- The part closes the back of a drone's battery box and keeps the box from leaning sideways.
- It fits between two side walls whose inner faces are 178 mm apart, and between a floor and a ceiling 138 mm apart.
- Floor and ceiling are 2 mm thick, with slots of 19 x 1.2 mm at ±40 mm from the box's middle.
- A square post stands in each rear corner, against this part's inner face. Its M2.5 threads are 86.25 mm from the middle, at 19 and 119 mm above the floor.
- It goes in after the side walls are up.
- Battery packs inside give off heat and need a free flow of air.
- Dry weather, some dust. Mass counts. 200 a year.

Stopping the box from leaning is a load in the sheet's own plane, so a flat panel of 1 mm carbon-epoxy (stock class phenolic laminate) is stiff enough. It is routed in one set-up.

The panel is 177.4 mm wide, leaving 0.3 mm at each side wall so that it slides in after them. Two tabs above and two below, tapered at their tips, enter the slots.

The post screws lie only 2.45 mm from the panel's edge. A closed 2.9 mm hole would leave a 1 mm strip there, easily broken out, so the holes are notches open to the edge. The screw heads clamp the material round them.

Eight upright slots, 48 x 11 mm, pass air in two rows. A 10 mm band between the rows and 37 mm wide strips above the tabs keep the panel stiff.

The model, in CadQuery:

```python
"""Box rear."""

import cadquery as cq

CLEAR = {2: 2.4, 2.5: 2.9, 3: 3.4, 4: 4.3}  # clearance holes, ISO 273; M4 of the fine series
PLATE_T = 2
WALL_T = 1
TAB_L = 18
TAB_TAPER = 1
TAB_RELIEF_R = 1.1
LEAD_IN = 0.3
BOX_H = 138
BOX_HALF_W = 89
REAR_TABS = (-40, 40)
REAR_VENT_W, REAR_VENT_Y, REAR_VENT_ROWS, REAR_VENT_L = 11, (-63, -15, 15, 63), (39, 97), 48
BOX_POST_W = 5.5  # square; the floor hangs on the posts, and the walls are screwed to them
REAR_SCREW_Z = (19, 119)


def tabbed_wall(x0, x1, height, tabs):
    """A wall from y = 0 up, with tapered tabs for the plates above and below and reliefs at their roots."""
    tab_strips = (
        cq.Workplane("XY")
        .pushPoints([(x, height / 2) for x in tabs])
        .rect(TAB_L, height + 2 * PLATE_T)
        .extrude(WALL_T)
        .edges("|Z")
        .chamfer(TAB_TAPER)
    )
    reliefs = (
        cq.Workplane("XY")
        .pushPoints([(x + i * (TAB_L / 2 + TAB_RELIEF_R), y) for x in tabs for i in (1, -1) for y in (0, height)])
        .circle(TAB_RELIEF_R)
        .extrude(WALL_T)
    )
    return (
        cq.Workplane("XY")
        .center((x0 + x1) / 2, height / 2)
        .rect(x1 - x0, height)
        .extrude(WALL_T)
        .union(tab_strips)
        .cut(reliefs)
    )


vents = (
    cq.Workplane("XY")
    .pushPoints([(y, z) for y in REAR_VENT_Y for z in REAR_VENT_ROWS])
    .slot2D(REAR_VENT_L, REAR_VENT_W, 90)
    .extrude(WALL_T)
)
notches = (  # open notches for the posts' screws
    cq.Workplane("XY")
    .pushPoints([(j * BOX_HALF_W, z) for j in (1, -1) for z in REAR_SCREW_Z])
    .slot2D(BOX_POST_W + CLEAR[2.5], CLEAR[2.5])
    .extrude(WALL_T)
)

rear = tabbed_wall(-BOX_HALF_W + LEAD_IN, BOX_HALF_W - LEAD_IN, BOX_H, REAR_TABS).cut(vents).cut(notches)

result = rear
```
